A sprung gear turns slightly on the 28 mm hub of its partner and must not slide off the end. The hub's end face, our datum, stands 0.1 mm above the gear's face; that play has to remain. Six M4 cap screws on a 19 mm circle pass through the hub into a drive flange and carry up to 22.5 N m by friction. Their heads are 4 mm high.

The housing cover lies 1 mm ahead of the datum, with a round pocket 38 mm across and 5.5 mm deep on the same axis. A 3 mm timing hole, 26 mm from the axis, must stay open for an assembly pin. The gears turn at about 115 rpm in grease. Needed: 300 yearly.

The hub already has a ring of screws, so a disc under their heads can retain the gear without any fastening of its own. It seats on the hub, not on the gear, and so keeps the 0.1 mm of play.

At 35 mm across it overlaps the 28 mm bore by 3.5 mm a side. It still clears the pocket wall by 1.5 mm, and leaves the timing hole free, whose inner edge is 24.5 mm from the axis. Thickness is 1.5 mm: with 4 mm heads the stack is 5.5 mm, and 6.5 mm is available.

DC01 sheet is stiff enough, since the springs push round the hub and hardly along it. Six 4.5 mm holes are laser cut with the outline; there is no centre hole. Tumbling removes burrs that would scrape the gear, and blackening is enough in grease.

The part in CadQuery (millimetres):

```python
"""J6 pinion washer. Keeps the take-up gear on the hub, with 0.1 of end play."""

import cadquery as cq

CLEAR = {3: 3.4, 4: 4.5, 5: 5.5, 6: 6.6, 8: 9, 10: 11, 16: 18}

PINION_SCREWS = (19 / 2, 0, 360, 6)  # into the gearhead's output flange: they hold 50 N m by friction, and the peak is 22.5

result = (
    cq.Workplane("XY")
    .circle(17.5)
    .polarArray(*PINION_SCREWS)
    .circle(CLEAR[4] / 2)
    .extrude(1.5)
)
```
